- The slide down which logs of up to 20 kg reach the knives of a wood crusher, at 56° to the floor.
- Datum: where its underside meets the outer face of the casing's wall; s runs up the slope.
- It is welded between two hopper walls 192 apart, and onto the lower edge of the wall's opening, 3 below the datum. At s 480 a rim crosses it at 62°.
- A 12 thick anvil lies on it, clamped by two M12 bolts, at s 120 and 345 when new. The anvil must slide 20 down as it is reground, and 20 up. Under the floor the bolts have 37 mm washers. It hangs on two setting screws, whose lugs are welded to the floor.
- A post is welded under it at s 173 to 245.
- A dull knife can strike the anvil's lower end with 8 kN, straight down.
- 300 a year.

The anvil does the hard work, so the floor can be thin: 4 mm S235, cut flat by laser, 192 wide and about 481 long. Of an 8 kN blow, 8 x cos 56° = 4.5 kN presses on the floor. That happens at its lower end, where it is welded to the casing and to both walls.

The other 6.6 kN acts down the slope, on the clamped joint and the setting screws.

Two slots 13 wide let the bolts move 20 down and at least 20 up; the upper slot runs 12 further. The lower end drops past the datum to sit on the opening's edge, and the upper end stops 2 short of 480 to suit the tilted rim.

The model, in build123d:

```python
"""Hopper floor. y runs up the slope."""

from math import radians, sin, tan
from build123d import *

SHELL_T = 4
HOPPER_X0, HOPPER_X1, HOPPER_Z, HOPPER_ANGLE, HOPPER_L = 65, 265, 575, 56, 480
HOPPER_W = HOPPER_X1 - HOPPER_X0 - 2 * SHELL_T
RIM_ANGLE = 6
THROAT_Z0 = 572
ANVIL_BOLT_D = 12
ANVIL_BOLTS_S = (120, 345)
ANVIL_OUT = 20
UPPER_SLOT_OUT = 32
ANVIL_WEAR = 20  # each anvil follows its reground edge so far down the slope
SLOT_W = 13


def span(x0, y0, x1, y1):
    """The corners of a rectangle."""
    return [(x0, y0), (x1, y0), (x1, y1), (x0, y1)]


def slot_ends(bolt, down, up):
    """Centres of the ends of a slot in which an anvil's bolt moves so far each way."""
    play = (SLOT_W - ANVIL_BOLT_D) / 2
    return bolt - down + play, bolt + up - play


with BuildPart() as floor:
    with BuildSketch():
        Polygon(*span(-HOPPER_W / 2, (THROAT_Z0 - HOPPER_Z) / sin(radians(HOPPER_ANGLE)), HOPPER_W / 2, HOPPER_L - SHELL_T / tan(radians(HOPPER_ANGLE + RIM_ANGLE))), align=None)
        for bolt, room in zip(ANVIL_BOLTS_S, (ANVIL_OUT, UPPER_SLOT_OUT)):
            low, high = slot_ends(bolt, ANVIL_WEAR, room)
            with Locations((0, (low + high) / 2)):
                SlotCenterToCenter(high - low, SLOT_W, rotation=90, mode=Mode.SUBTRACT)
    extrude(amount=SHELL_T)

result = floor.part
```
